An idler gear passes torque between two others inside the cheek of a robot's wrist. Its axle stands on the floor of a narrow oil-filled pocket.
- Pocket: 21 mm deep, closed by a flat cover. In its floor is a reamed blind hole, 12 mm in diameter and 9.5 mm deep.
- Gear: 44 mm pitch circle, 10 mm wide, its middle 11 mm above the floor. It turns on a 12 × 28 × 8 mm ball bearing, centred in it. The bearing's inner ring is 17 mm over its shoulder.
- The bearing must slide on by hand and be held both ways.
- Torque through the gear: 9 N m at peak, reversing. Both neighbours push it the same way, across the line of centres.
- Temperature up to 70 °C. Quantity: 600 a year.

Both meshes push together: 2 × 9 / 0.022 = 818 N, acting 11 mm above the floor. In a 12 mm axle that gives 818 × 11 / (π × 12³ / 32) = 53 MPa at the mouth of the hole. 42CrMo4 takes this easily, so the bearing's bore can set the diameter throughout.

The axle is turned from bar and its seats are ground. The lower 9 mm are 0.02 mm over size and are pressed into the hole. A collar 16 mm in diameter and 7 mm high rests on the floor and sets the bearing's height. It stays under 17 mm, so it touches the inner ring only.

Above it the axle is 0.01 mm under size for a push fit. A groove 15 mm above the floor takes a 12 mm circlip over the bearing. The end stops 1 mm below the pocket's rim.

A grinding wheel cannot leave sharp corners, so those on both sides of the collar have a radius of 0.2 mm at most, which clears the bearing's 0.3 mm corner. On a sharp-edged hole the lower radius would hold the collar up to 0.2 mm off the floor. The cheek's designer is therefore asked for a 0.3 mm chamfer at the hole's mouth.

The model, in CadQuery:

```python
"""Idler axle."""

import cadquery as cq

BEARINGS = {"6001": (12, 28, 8), "6902": (15, 28, 7), "6902 2RS": (15, 28, 7), "6806": (30, 42, 7), "6809": (45, 58, 7)}
CIRCLIPS = {12: (11.5, 1), 15: (14.3, 1), 30: (28.6, 1.5)}  # DIN 471, by shaft: groove, thickness
TIGHT = 0.02
LEAD_IN = 0.5
PUSH = 0.01  # the bearing's seat is this much under size, for a push fit
FORK_LEFT = -87
POCKET_FLOOR = -66
AXLE = (12, 9, 16, 7)  # diameter, length in the fork, collar diameter and length
AXLE_CLIP = AXLE[3] + BEARINGS["6001"][2]
CORNER_R = 0.2  # at most, beside the collar: it clears the bearing's corner, and a 0.3 chamfer at the hole's mouth

fork_r = (AXLE[0] + TIGHT) / 2
collar_r = AXLE[2] / 2
seat_r = (AXLE[0] - PUSH) / 2
top = POCKET_FLOOR - FORK_LEFT - 1


def clip_groove(shaft, z):
    d, t = CIRCLIPS[shaft]
    return (
        cq.Workplane("XY", origin=(0, 0, z - 0.05))
        .circle(d / 2 + 3)
        .circle(d / 2)
        .extrude(t + 0.1)
    )


axle = (
    cq.Workplane("XZ")
    .moveTo(0, -AXLE[1])
    .lineTo(fork_r - LEAD_IN, -AXLE[1])
    .lineTo(fork_r, -AXLE[1] + LEAD_IN)
    # where the ground seats meet the collar
    .lineTo(fork_r, -CORNER_R)
    .tangentArcPoint((CORNER_R, CORNER_R))
    .lineTo(collar_r, 0)
    .lineTo(collar_r, AXLE[3])
    .lineTo(seat_r + CORNER_R, AXLE[3])
    .tangentArcPoint((-CORNER_R, CORNER_R))
    .lineTo(seat_r, top - LEAD_IN)
    .lineTo(seat_r - LEAD_IN, top)
    .lineTo(0, top)
    .close()
    .revolve(360, (0, 0, 0), (0, 1, 0))
    .cut(clip_groove(AXLE[0], AXLE_CLIP))
)

result = axle
```
